On a control cabinet's roof a 120 mm fan blows upward, and this hood covers it and carries a box of buttons. The datum is the middle of the hood's footprint, x to the right and y to the back. The fan's opening, 116 in diameter, is at (-145, -10). The roof has pilot holes for 4.2 tapping screws at x = ±268, y = ±60. The box, 350 x 80 at its base, is screwed down at x = -65 and 225, y = 17 and 53, and its leads pass at (80, 28) through a 30 mm grommet. Two potentiometers with 7 mm bushes and locating lugs 7.8 to the right sit at (-220, -50) and (-230, 5). The hood has an earth lead of its own, which ends on an M6 weld stud under the top at (185, -40). Users stand in front and press the buttons. IP20, dry room, 60 a year.

One sheet of 1.5 mm DC01, laser-cut and bent into a pan 510 x 170 and 72 high, covers the fan and gives the button box a flat seat. The two end walls turn outward into feet 22 wide, where the roof's screws can be reached from above. The corners stay open.

Hot air leaves through the back wall, away from the user, by 24 upright slots of 44 x 5. Together they open about 51 cm², half of the fan's 106, so the fan works against some pressure; cabinet temperature has to be tested.

The top has 3.3 pilots for the box's tapping screws and a 30 hole for the grommet. Each potentiometer gets a 7.5 hole with a 3 mm one beside it, so that its lug stops it from turning with the knob. The earth stud needs no hole: it is welded under the top before the hood is painted, and is not drawn here.

The part in CadQuery (millimetres):

```python
"""Fan hood."""

import cadquery as cq

SIDES = (-1, 1)
CLEARANCE = {3: 3.4, 4: 4.5, 5: 5.5, 6: 6.6, 8: 9, 10: 11}
TAPPING_PILOT = 3.3
SKIN, SKIN_R = 1.5, 2
EDGE_BREAK = 0.3  # on cut edges that a hand meets, of pieces too large to be tumbled
HOOD_XS, HOOD_ZS, HOOD_H, HOOD_FOOT = (-220, 290), (5, 175), 72, 22
BOX_XS = (-60, 290)
BOX_ZS = (25, 105)
KNOBS, POT_LUG = [(-185, 140), (-195, 85)], 7.8
LEAD_HOLE, LEAD_HOLE_D = (115, 62), 30


def grid(dx, dy, centre=(0, 0)):
    """The corners of a rectangular hole pattern."""
    return [(centre[0] + i * dx / 2, centre[1] + j * dy / 2) for i in SIDES for j in SIDES]


def row(count, pitch, centre=0):
    return [centre + (k - (count - 1) / 2) * pitch for k in range(count)]


HOOD_MID = (sum(HOOD_XS) / 2, sum(HOOD_ZS) / 2)
HOOD_SIZE = (HOOD_XS[1] - HOOD_XS[0], HOOD_ZS[1] - HOOD_ZS[0])
HOOD_SCREWS = grid(HOOD_SIZE[0] + HOOD_FOOT + 4, 120, HOOD_MID)
BOX_MID = (sum(BOX_XS) / 2, sum(BOX_ZS) / 2)
BOX_SIZE = (BOX_XS[1] - BOX_XS[0], BOX_ZS[1] - BOX_ZS[0])
BOX_SCREWS = grid(BOX_SIZE[0] - 60, 36, (BOX_MID[0], BOX_MID[1] - 10))


def on_hood(x, z):
    """A place on the cabinet's roof, in the hood's coordinates."""
    return x - HOOD_MID[0], HOOD_MID[1] - z


def near(a, b):
    return abs(a - b) < 1e-3


w, h = HOOD_SIZE
corner = SKIN + SKIN_R
end_half = h / 2 - corner - SKIN
side_half = w / 2 - corner - SKIN

# top with the end walls, which turn out into feet
ends = (
    cq.Workplane("XZ")
    .hLineTo(w / 2 - corner)
    .tangentArcPoint((corner, -corner))
    .vLineTo(corner - HOOD_H)
    .tangentArcPoint((SKIN_R, -SKIN_R))
    .hLineTo(w / 2 + HOOD_FOOT)
    .vLine(-SKIN)
    .hLineTo(w / 2 + SKIN_R)
    .tangentArcPoint((-corner, corner))
    .vLineTo(-corner)
    .tangentArcPoint((-SKIN_R, SKIN_R))
    .hLineTo(0)
    .mirrorY()
    .extrude(end_half, both=True)
)
# the rims of the sheet, without the short edges across its thickness
ends = (
    ends.edges()
    .filter(lambda e: near(abs(e.Center().x), w / 2 + HOOD_FOOT) != near(abs(e.Center().y), end_half))
    .chamfer(EDGE_BREAK)
)

# top with the front and back walls
sides = (
    cq.Workplane("YZ")
    .hLineTo(h / 2 - corner)
    .tangentArcPoint((corner, -corner))
    .vLineTo(-HOOD_H)
    .hLine(-SKIN)
    .vLineTo(-corner)
    .tangentArcPoint((-SKIN_R, SKIN_R))
    .hLineTo(0)
    .mirrorY()
    .extrude(side_half, both=True)
)
sides = (
    sides.edges()
    .filter(lambda e: near(e.Center().z, -HOOD_H) != near(abs(e.Center().x), side_half))
    .chamfer(EDGE_BREAK)
)

# vents at the back
vents = (
    cq.Workplane("XZ", origin=(0, h / 2, 0))
    .pushPoints([(x, -HOOD_H / 2) for x in row(24, 12, -70)])
    .slot2D(44, 5, 90)
    .extrude(SKIN)
)
sides = (
    sides.cut(vents)
    .edges(cq.selectors.BoxSelector((-215, h / 2 - SKIN - 0.5, -60), (75, h / 2 + 0.5, -12)))
    .edges("not |Y")
    .chamfer(EDGE_BREAK)
)

pots = [on_hood(x, z) for x, z in KNOBS]
lugs = [on_hood(x + POT_LUG, z) for x, z in KNOBS]
result = (
    ends.union(sides)
    .faces(">Z")
    .workplane(origin=(0, 0, 0))
    .pushPoints([on_hood(*LEAD_HOLE)])
    .hole(LEAD_HOLE_D)
    .pushPoints(pots)
    .hole(7.5)
    .pushPoints(lugs)
    .hole(3)
    .pushPoints([on_hood(*p) for p in BOX_SCREWS])
    .hole(TAPPING_PILOT)
    .pushPoints([on_hood(*p) for p in HOOD_SCREWS])
    .hole(CLEARANCE[4])
)
```
